- Two upright columns under a robot cell must not rack fore and aft when the robot stops hard. This part ties them together.
- The columns' facing sides are vertical, parallel and 792 mm apart. Each side is 100 mm wide.
- Measured from the floor, the columns are free from 6 mm, where a foot plate ends, to 498 mm, where a beam begins.
- Load: 500 N, horizontal, either way, at the top of the columns.
- The floor gets wet with drink and cleaning fluid.
- 20 a year, one per cell.

A diagonal carries racking as plain push and pull, where a level tie would leave the columns to bend. I run it from low on one column to high on the other.

At 27° the length along the axis is 792 / cos 27° = 889 mm and the rise is 404 mm. A 40 mm tube cut at that slant is 45 mm high at the column, so about 21 mm stays free for welding above the foot plate and below the beam.

The brace rises only 404 mm of the columns' free 492 mm, so even if their ends gave like hinges the force along it would be 500 x 492 / (404 x cos 27°) = 683 N. A 40 x 40 x 2 tube has 297 mm² of steel and yields only near 60 kN, before it would buckle, so strength doesn't set the size. The tube leaves 30 mm of column face on each side for the weld.

Both ends are sawn to the same bevel and lie flat on the columns. The material is stainless 304, for the wet floor.

CAD program (build123d, mm):

```python
"""Brace, drawn along z. The origin is the middle of its lower end, which sits 50 above the floor."""

import math
from build123d import *

TUBE, RAIL, WALL, TUBE_R = 50, 40, 2, 3
LEG_Y = 458
INNER_Y = LEG_Y - TUBE / 2
FRONT_COLUMN_Y = -384
BRACE_ANGLE = 27
CUT = Mode.SUBTRACT


def box_tube(w, h, z0, z1, wall=WALL):
    with BuildSketch(Plane.XY.offset(z0)) as section:
        RectangleRounded(w, h, TUBE_R)
        RectangleRounded(w - 2 * wall, h - 2 * wall, TUBE_R - wall, mode=CUT)
    extrude(section.sketch, z1 - z0)


BRACE_LONG = (INNER_Y - FRONT_COLUMN_Y - TUBE / 2) / math.cos(math.radians(BRACE_ANGLE))

with BuildPart() as brace:
    box_tube(RAIL, RAIL, -RAIL, BRACE_LONG + RAIL)
    split(bisect_by=Plane(Rot(-BRACE_ANGLE, 0, 0)), keep=Keep.TOP)
    split(bisect_by=Plane(Pos(0, 0, BRACE_LONG) * Rot(-BRACE_ANGLE, 0, 0)), keep=Keep.BOTTOM)

result = brace.part
```
